A lifting column for a robot arm stands low in a welded steel base, and needs a floor to stand on. Datum: the column's axis and the ground.

The floor's top is 28 mm above the ground. It is welded in between two cross ribs, whose faces are 163 mm behind and 152 mm ahead of the axis, and two side walls, whose faces are 350 mm to each side. The column's foot is 18 mm thick. Eight M16 × 40 screws come down through it, 110 mm ahead of and behind the axis, at 150 and 200 mm to each side. Nobody can reach underneath, and nothing may touch the ground.

The arm tilts the foot with up to 2.7 kN m in any direction, thousands of times a day. Quantity: 300 a year.

The frame around it fixes the outline at 315 × 700 mm, so thickness is the real choice. I take 20 mm S235 plate, laser-cut, with the holes drilled and tapped.

The worst tilt is over the short spacing of the screws: 2.7 kN m / 0.22 m = 12.3 kN on a row of four. That row is up to 53 mm from its rib. Counting only a 400 mm width of plate, the stress is 12,300 × 53 / (400 × 20² / 6), or about 25 MPa. The arm tilts the foot both ways, so the stress swings by twice that, 50 MPa. But this sum hangs the row from one rib alone. Both ribs hold the plate, but at 10 mm thick they can't clamp it, so I take them as hinges. Each then bears 2.7 kN m / 0.315 m = 8.6 kN, and the plate bends most at the row 53 mm from its rib. Without the four holes, 336 mm of the width is left there: the stress is 8,600 × 53 / (336 × 20² / 6), or about 20 MPa, and the swing about 41 MPa. That is low enough for a welded plate under repeated load. At 10 mm it would be four times as much.

The threads are in the plate itself, because nuts underneath couldn't be held. The screws reach 22 mm below the top, so they use all 20 mm of thread and end 6 mm above the ground. The plate's underside clears it by 8 mm.

CAD program (FreeCAD, mm):

```python
"""Pit floor. The origin is on the column's axis at the plate's underside, 8 mm above the ground; +X points ahead."""

import FreeCAD as App
import Part
from FreeCAD import Vector


def grid(dx, dy, x=0, y=0):
    """The corners of a rectangle, or the ends of a line if a side is 0."""
    return tuple(dict.fromkeys((x + i * dx / 2, y + j * dy / 2) for i in (-1, 1) for j in (-1, 1)))


WAIST_X = 875
BASE_W = 720
DECK_T, WALL_T = 20, 10
FORK_X = (512, 1037)
FORK_W = 190
FOOT_BOLTS = (*grid(220, 300), *grid(220, 400))


def block(x0, x1, y0, y1, z0, z1):
    return Part.makeBox(x1 - x0, y1 - y0, z1 - z0, Vector(x0, y0, z0))


def bore(shape, d, z0, z1, at):
    return shape.cut([Part.makeCylinder(d / 2, z1 - z0, Vector(x, y, z0)) for x, y in at])


part = block(FORK_X[0] + FORK_W + WALL_T - WAIST_X, FORK_X[1] - WALL_T - WAIST_X, WALL_T - BASE_W / 2, BASE_W / 2 - WALL_T, 0, DECK_T)
part = bore(part, 16, 0, DECK_T, FOOT_BOLTS)

result = part
Part.show(result)
```
